Please design the cover that closes the front of our gripper's body over the screw drive. We need 300 a year, for dry indoor use with knocks. Datum: the housing's flat front face, on the centreline at flange level; x across, z up.

Behind it, the motor stands 9.8 mm out of the face (±19.6 wide, z 11.5 to 38.5) and the guides 8.3 mm (±8.5, up to z 92.2). Two bolt heads, 10 mm across at x ±17.7, z 5 to 11, stand out 10.2 mm. They sit on the base's deck, which is ±22 wide, ends at z 5 and stands out 10.3 mm. Three M3 screws come through the housing at (±26.5, 20) and (0, 97) and reach 4.3 mm past the face. A 0.5 mm rubber gasket lies between and should end at 0.4 mm. Foam on the base seals the lower edge at z 4.65.

Side plates leave ±32.1 up to z 24 and ±25.1 above z 33. Links up to 5.5 mm in radius turn about (±16, 102), the lowest at 36° outward and down. Stay within 15 mm of the face.

The cover is a shallow tray with awkward neighbours, so I mill it from 6061 plate; 300 a year does not carry a casting die. It is 12.5 mm deep. The main pocket is 10.5 mm deep, which clears the motor by 0.7 mm and leaves a 2 mm front wall. Over the bolt heads it goes down to 11.2 mm.

The top is a gable at 36°, the angle of the lowest links, and stays at least 1.5 mm clear of their bosses. The sides are 24.5 mm from the centre, and widen to 31.5 mm at the foot to take the two lower screws. A 0.5 mm lip runs up the sides and along the gable.

The M3 threads are blind and 5.2 mm deep, so nothing shows in front and the screws cannot bottom. The tap drill goes 6.2 mm deep at the top screw. At the two lower screws that depth would end only 0.4 mm from the bevelled side of the foot, so these two holes are 5.7 mm deep, finished with a bottoming tap, which leaves 0.7 mm. Round each of the three threads a 5.5 mm pad stands 0.4 mm proud and meets the housing, so the gasket's squeeze does not depend on how hard the screws are tightened.

The part in OpenSCAD (millimetres):

```openscad
// Front cover, drawn lying on its back: x across, y up from flange level (the brief's z), z out from the housing's face.

$fn = 96;
EPS = 0.01;

PITCH = 0.5;  // M3
FLOOR = 4;
COVER_H = 12.5;
COVER_EDGE = 2.5;
COVER_R = 8;
COVER_X = 24.5;
COVER_WIDE = 31.5;
COVER_STEP = [24, 32.5];
BASE_SEAL_SET = 0.65;
COVER_BOTTOM = FLOOR + BASE_SEAL_SET;
COVER_EAVES = 86.5;
COVER_SLOPE = 36;
COVER_LIP = 0.5;
COVER_LIP_H = 2.5;
COVER_ROOM_X = 22.3;
COVER_ROOM_H = 10.5;
COVER_ROOM_TOP = 93;
BOLT_ROOMS = [[24.5, 15, 8], [21, 13, 11.2]];  // half width, top and depth, round the heads of the flange screws
COVER_SCREWS = [[-26.5, 20], [26.5, 20], [0, 97]];
COVER_THREAD = 5.2;
GASKET_SET = 0.4;
STOP_D = 5.5;
BLEND = 3.2;

// Blind thread, drilled so many pitches deeper.
module tapped(spot, m, depth, pitches = 2) {
    translate([spot.x, spot.y, -EPS]) {
        cylinder(d = m, h = depth + EPS);
        cylinder(d = m - PITCH, h = depth + pitches * PITCH + EPS);
    }
}

function direction(angle) = [cos(angle), sin(angle)];

// The points of an arc of radius r that rounds corner p between its neighbours a and b.
function corner(a, p, b, r) =
    let (
        u = p - a,
        v = b - p,
        heading = atan2(u.y, u.x),
        turn = atan2(u.x * v.y - u.y * v.x, u * v),
        side = 90 * sign(turn),
        centre = p + r / cos(turn / 2) * direction(heading + turn / 2 + side),
        n = ceil($fn * abs(turn) / 360)
    )
    [for (i = [0:n]) centre + r * direction(heading - side + turn * i / n)];

function xy(p) = [p.x, p.y];

// A polygon; a third number rounds that corner.
module outline(points) {
    n = len(points);
    polygon([
        for (i = [0:n - 1])
            let (p = points[i])
            each p[2]
                ? corner(xy(points[(i + n - 1) % n]), xy(p), xy(points[(i + 1) % n]), p[2])
                : [xy(p)]
    ]);
}

function both_sides(half) = concat(
    half,
    [for (i = [len(half) - 1:-1:0]) if (half[i].x != 0) [-half[i].x, half[i].y, half[i][2]]]
);

// The pointed outline of a face cover, moved out all round.
function gable(out, bottom) =
    let (
        x = COVER_X + out,
        apex = COVER_EAVES + COVER_X * tan(COVER_SLOPE) + out / cos(COVER_SLOPE)
    )
    [[x, bottom], [x, apex - x * tan(COVER_SLOPE), COVER_R + out], [0, apex, COVER_R + out]];

module cover_outline(out) {
    top = gable(out, 0);
    outline(both_sides([
        [COVER_WIDE + out, COVER_BOTTOM],
        [COVER_WIDE + out, COVER_STEP[0] + out / 2, 3],
        [COVER_X + out, COVER_STEP[1] + out / 2, 5],
        top[1],
        top[2]
    ]));
}

module cover_room() {
    top = gable(COVER_ROOM_X - COVER_X, 0);
    outline(both_sides([
        [COVER_ROOM_X, 0],
        top[1],
        [(top[2].y - COVER_ROOM_TOP) / tan(COVER_SLOPE), COVER_ROOM_TOP, 6]
    ]));
}

module bolt_room(half_w, top) {
    outline(both_sides([[half_w, 0], [half_w, top, BLEND]]));
}

module bevel() {
    run = COVER_WIDE - COVER_X + 1;
    hull() {
        linear_extrude(COVER_H - COVER_EDGE - run)
            outline(both_sides(gable(run, -20)));
        translate([0, 0, COVER_H])
            linear_extrude(EPS)
                outline(both_sides(gable(-COVER_EDGE, -20)));
    }
}

module cover_shell() {
    difference() {
        union() {
            intersection() {
                translate([0, 0, COVER_LIP_H - EPS])
                    linear_extrude(COVER_H - COVER_LIP_H + EPS)
                        cover_outline(0);
                bevel();
            }
            translate([0, 0, GASKET_SET])
                linear_extrude(COVER_LIP_H - GASKET_SET)
                    cover_outline(COVER_LIP);
            for (p = COVER_SCREWS)
                translate(p)
                    cylinder(d = STOP_D, h = GASKET_SET + EPS);  // pads that set the gasket's squeeze
        }
        linear_extrude(COVER_ROOM_H)
            cover_room();
        for (room = BOLT_ROOMS)
            linear_extrude(room[2])
                bolt_room(room[0], room[1]);
    }
}

difference() {
    cover_shell();
    for (i = [0, 1])
        tapped(COVER_SCREWS[i], 3, COVER_THREAD, 1);  // for a bottoming tap, as the foot's bevelled side is near
    tapped(COVER_SCREWS[2], 3, COVER_THREAD);
}
```
